Between a small brushless motor and the plastic cup that holds it, this piece spreads load and heat. The datum is the motor's axis. The motor's base has M3 threads at (±9.5, 0) and (0, ±8), usable to 3.5 mm, and a 4 mm shaft that ends level with its face, with a 7 mm clip 0.6 mm inside. The cup's pocket is 30.5 mm across with flats 25.4 mm apart, parallel to x, and 3.04 mm deep up to the motor's base.

M3 x 6 screws come up through the pocket's 2.96 mm floor at (±7.5, ±9.5). An 8 mm thick leg runs along x under that floor and blocks the way to the motor's own threads on that axis. Cooling air must pass at the sides, beyond y = ±12.5. The motor pulls up with 8.5 N and turns with up to 0.15 N m. Two hundred are needed a year.

Because the leg blocks two of the motor's threads, the motor is screwed to this plate first, and the plate is then screwed into the cup beside the leg. That needs two sets of holes in one small disc.

Aluminium 6061-T6 conducts the heat and takes a thread. The outline is cut by laser from 3 mm sheet, whose tolerance of about 0.1 mm takes in the 3.04 mm drawn; the holes are then drilled, countersunk and tapped, all from the underside. No form tool is needed for 200 a year.

At 3.04 mm thick it fills the pocket's depth and gives the cup's screws about six turns of M3. The motor's holes are countersunk, so their heads don't stand proud of the underside, and an M3 x 6 screw enters the motor by 2.96 mm, under its limit. The disc is 30.1 mm across with flats 25 mm apart, which stop it turning and leave the air its way. A 7 mm centre hole relieves the shaft's end.

CAD program (CadQuery, mm):

```python
"""Motor plate. Origin in the middle of its underside."""

import math
import cadquery as cq

FIT = 0.2  # play between the plate and the cup, a side
M3 = 3
M3_CLEAR = 3.4
CSK_D = 6.8  # ISO 10642 M3
CUP_BORE = 30.5
PLATE_D, PLATE_FLATS, PLATE_T, RELIEF_D = CUP_BORE - 2 * FIT, 25, 3.04, 7
PLATE_SCREW_X = 7.5
PLATE_SCREW_Y = 9.5
MOTOR_HOLES = [(9.5, 0), (8, 90), (9.5, 180), (8, 270)]  # radius and angle


def polar(radius, angle):
    return radius * math.cos(math.radians(angle)), radius * math.sin(math.radians(angle))


# two flats clock it in the cup and let the cooling air by
flats = cq.Workplane("XY").rect(2 * PLATE_D, PLATE_FLATS).extrude(PLATE_T)

plate = (
    cq.Workplane("XY")
    .circle(PLATE_D / 2)
    .circle(RELIEF_D / 2)
    .rarray(2 * PLATE_SCREW_X, 2 * PLATE_SCREW_Y, 2, 2)
    .circle(M3 / 2)
    .extrude(PLATE_T)
    .intersect(flats)
    .faces("<Z")
    .workplane(origin=(0, 0, 0))
    .pushPoints([polar(*hole) for hole in MOTOR_HOLES])
    .cskHole(M3_CLEAR, CSK_D, 90)
)

result = plate
```
